We need the long edge members of a clear draft enclosure for a laboratory weighing machine: four per enclosure, 40 a year, all alike.

Each lies between two 25 mm corner cubes whose facing sides are 1410 mm apart. One M6 screw comes through each cube on the member's axis and reaches 12.5 mm into it. The outside must be flush with the cubes.

Clear panes, 6 mm thick within 0.3, enter the member by 5 mm, centred on its faces, and need room to grow beyond that. Depending on where the member sits, a pane may enter any of its four sides. Small fittings with M5 screws must be movable along the free sides.

An upper member carries half of a 7 kg roof pane. Doors pass 8 mm below it, so keep its sag under 3 mm. The room is dry, at 20 to 23 °C.

A slotted aluminium profile does all of this without machining along its length. I take 25 mm square 6063 profile with a slot in every face, so one piece serves in any position. The slots are 6.4 mm wide, which passes a pane at its thickest, 6.3 mm. They are 8 mm deep but narrow to 5.8 mm at the floor, which stops a pane at about 7.7 mm, so one that enters by 5 has 2.7 mm to grow. Behind a 2 mm lip they widen to 14 mm and hold sliding nuts for the fittings.

The bar is sawn to 1410 mm. Its 5 mm core is tapped M6 for 16 mm at both ends, more than the screw's 12.5 mm, and the bar is anodised.

Sag: half the pane and the bar's own weight make about 45 N. With I ≈ 18 600 mm⁴, 5 × 45 × 1410³ / (384 × 69 000 × 18 600) = 1.3 mm, under the 3 mm allowed.

CAD program (OpenSCAD, mm):

```openscad
// Long rail.

$fn = 96;

SIDES = [-1, 1];
CASE_L = 1460;
BAR = 25;
SLOT_W = 6.4;
// inside the profile
SLOT_LIP = 2;
SLOT_INNER = 14;
SLOT_DEPTH = 8;
SLOT_FLOOR = 5.8;
CORE_D = 5;
CORE_TAP = 16;
ALL_SLOTS = [0, 90, 180, 270];
OPEN_L = CASE_L - 2 * BAR;
eps = 0.01;

module slot_section() {
    half = [
        [SLOT_W / 2, eps],
        [SLOT_W / 2, -SLOT_LIP],
        [SLOT_INNER / 2, -SLOT_LIP],
        [SLOT_INNER / 2, -SLOT_DEPTH + (SLOT_INNER - SLOT_FLOOR) / 2],
        [SLOT_FLOOR / 2, -SLOT_DEPTH]
    ];
    polygon(concat(
        [for (p = half) [-p[0], p[1]]],
        [for (i = [len(half) - 1 : -1 : 0]) half[i]]
    ));
}

// 25 mm frame profile with an M6 core
module square_section() {
    difference() {
        offset(r = 1) square(BAR - 2, center = true);
        circle(d = CORE_D);
        for (a = ALL_SLOTS)
            rotate(a) translate([0, BAR / 2]) slot_section();
    }
}

length = OPEN_L;

difference() {
    linear_extrude(height = length, center = true) square_section();
    for (s = SIDES)
        translate([0, 0, s * (length - CORE_TAP + eps) / 2])
            cylinder(r = 3, h = CORE_TAP + eps, center = true);
}
```
